- Front half of a small tilting camera in a toy drone's nose. A rear half of the same outline closes it on the tilt axis. Two 1.4 x 8 mm thread-forming screws come through that half, their heads seated 4 mm behind the axis.
- Datum: middle of the tilt axis; x along the axis, z toward the view.
- Camera module: 7 x 7 x 4.6 mm, with a lens barrel 5 mm in diameter and 1.8 mm long.
- Trim ring on the front: oval 18 x 12.8 mm, 1.2 mm thick, its front edge bevelled 0.6 mm in over the last 0.4 mm, with 1.5 mm pegs at (5.3, 3.4) and (-5.3, -3.4), 1.4 mm long.
- Pocket in the body: 18.6 mm wide. Beyond it, seats of 5.2 mm diameter each take a 3.5 x 1 mm O-ring at x ±10, which brakes the tilt. The seats' outer lips are 4 mm across and end at x ±12.
- Turned by hand from 5° up to 90° down. The ground is 12.7 mm from the axis.
- Make 200,000 yearly.

The pocket and the ground set the size, so the housing takes the ring's oval, 18 x 12.8 mm, and is 9.2 mm deep. With the ring on, its farthest corner swings at 11.9 mm and clears the ground by 0.8 mm.

It is moulded in ABS with 1.05 mm walls. The parting lies on the tilt axis, so each half carries half of both pivot pins and neither needs a slide. The pins are 3.6 mm across: the O-ring stretches on, and the 0.8 mm left to the seat squeezes its 1 mm section by 20%. They end at x ±12.

Two screw bosses at x ±5.7 flank the module, where the oval has room. The lens passes a 5.2 mm hole, and two 1.7 mm holes take the ring's pegs. A shallow rebate along the long sides receives a lip of the rear half, which keeps light out of the seam.

CAD program (FreeCAD, mm):

```python
"""Camera housing."""

import math
import FreeCAD as App
import Part
from FreeCAD import Vector

SKIN = 1.05  # walls
RIB_DRAFT = 0.7  # walls, inside and out, ribs and bosses
PILOT = 1.1
BOSS = 3.2
FIT = 0.2  # play across a moulded seat
STEP_H, STEP_PLAY = 0.6, 0.05  # the stepped lip at a housing's seam
CAMERA_W, CAMERA_H, CAMERA_R = 18, 12.8, 6.4
CAMERA_FRONT = 9.2
CAMERA_PIN, CAMERA_PIN_END, CAMERA_SCREW_X = 3.6, 12, 5.7
RING_PEG, RING_PEG_AT = 1.5, (5.3, 3.4)
BARREL_D = 5


def slope(degrees):
    return math.tan(math.radians(degrees))


def oval(z, inset=0):
    """The camera's outline at height z, set in all round."""
    x, r = CAMERA_W / 2 - CAMERA_R, CAMERA_H / 2 - inset
    return Part.Wire([
        Part.LineSegment(Vector(-x, -r, z), Vector(x, -r, z)).toShape(),
        Part.Arc(Vector(x, -r, z), Vector(x + r, 0, z), Vector(x, r, z)).toShape(),
        Part.LineSegment(Vector(x, r, z), Vector(-x, r, z)).toShape(),
        Part.Arc(Vector(-x, r, z), Vector(-x - r, 0, z), Vector(-x, -r, z)).toShape(),
    ])


def drafted(wide, narrow, inset=0, draft=RIB_DRAFT):
    """An oval prism that has its outline at the height wide and leans in toward the height narrow."""
    lean = abs(narrow - wide) * slope(draft)
    return Part.makeLoft([oval(wide, inset), oval(narrow, inset + lean)], True, True)


def rib(w, h, x, tip, root, draft=RIB_DRAFT):
    """A rectangular prism, centred at x, that has its outline at its tip and thickens toward its root."""
    sections = []
    for z, grow in ((tip, 0), (root, abs(root - tip) * slope(draft))):
        a, b = w / 2 + grow, h / 2 + grow
        sections.append(Part.makePolygon([
            Vector(x - a, -b, z), Vector(x + a, -b, z),
            Vector(x + a, b, z), Vector(x - a, b, z), Vector(x - a, -b, z),
        ]))
    return Part.makeLoft(sections, True, True)


def pin(d, at, z0, z1):
    return Part.makeCylinder(d / 2, z1 - z0, Vector(at[0], at[1], z0))


def peg(d, at, tip, root, draft=RIB_DRAFT):
    """A boss of diameter d at its tip."""
    height = root - tip
    return Part.makeCone(d / 2, d / 2 + height * slope(draft), height, Vector(at[0], at[1], tip))


def step_rebate(wall):
    """The room for the rear half's lip, which is the inner half of its wall carried on past the seam."""
    room = Part.Face(oval(-1, wall / 2 - STEP_PLAY)).extrude(Vector(0, 0, 1 + STEP_H + STEP_PLAY))
    # The stretch of the camera's seam that has a lip
    x = CAMERA_SCREW_X + STEP_PLAY
    between_pins = Part.makeBox(2 * x, 2 * CAMERA_H, 4, Vector(-x, -CAMERA_H, -2))
    return room.common(between_pins)


def half_pin(side):
    x, r = side * (CAMERA_W / 2 - 0.6), CAMERA_PIN / 2
    profile = Part.Wire([
        Part.Arc(Vector(x, r, 0), Vector(x, 0, r), Vector(x, -r, 0)).toShape(),
        Part.LineSegment(Vector(x, -r, 0), Vector(x, r, 0)).toShape(),
    ])
    return Part.Face(profile).extrude(Vector(side * CAMERA_PIN_END - x, 0, 0))


CAMERA_SCREWS = [(side * CAMERA_SCREW_X, 0) for side in (1, -1)]
RING_PEGS = [(side * RING_PEG_AT[0], side * RING_PEG_AT[1]) for side in (1, -1)]

housing = drafted(0, CAMERA_FRONT)
housing = housing.cut(drafted(0, CAMERA_FRONT - SKIN, SKIN))
housing = housing.cut(step_rebate(SKIN))

# Screw bosses, each tied to the wall by a rib
supports = [
    peg(BOSS, (CAMERA_SCREW_X, 0), 0, CAMERA_FRONT - 0.5),
    rib(2.2, BOSS - 0.1, CAMERA_SCREW_X * 1.2, 0, CAMERA_FRONT - 0.5),
]
supports += [s.rotated(Vector(0, 0, 0), Vector(0, 0, 1), 180) for s in supports]
housing = housing.multiFuse([half_pin(1), half_pin(-1)] + supports).removeSplitter()

for at in CAMERA_SCREWS:
    housing = housing.cut(pin(PILOT, at, 0, 4.5))
housing = housing.cut(pin(BARREL_D + FIT, (0, 0), 0, CAMERA_FRONT))
for at in RING_PEGS:
    housing = housing.cut(pin(RING_PEG + FIT, at, CAMERA_FRONT - 2, CAMERA_FRONT))

result = housing.removeSplitter()
Part.show(result)
```
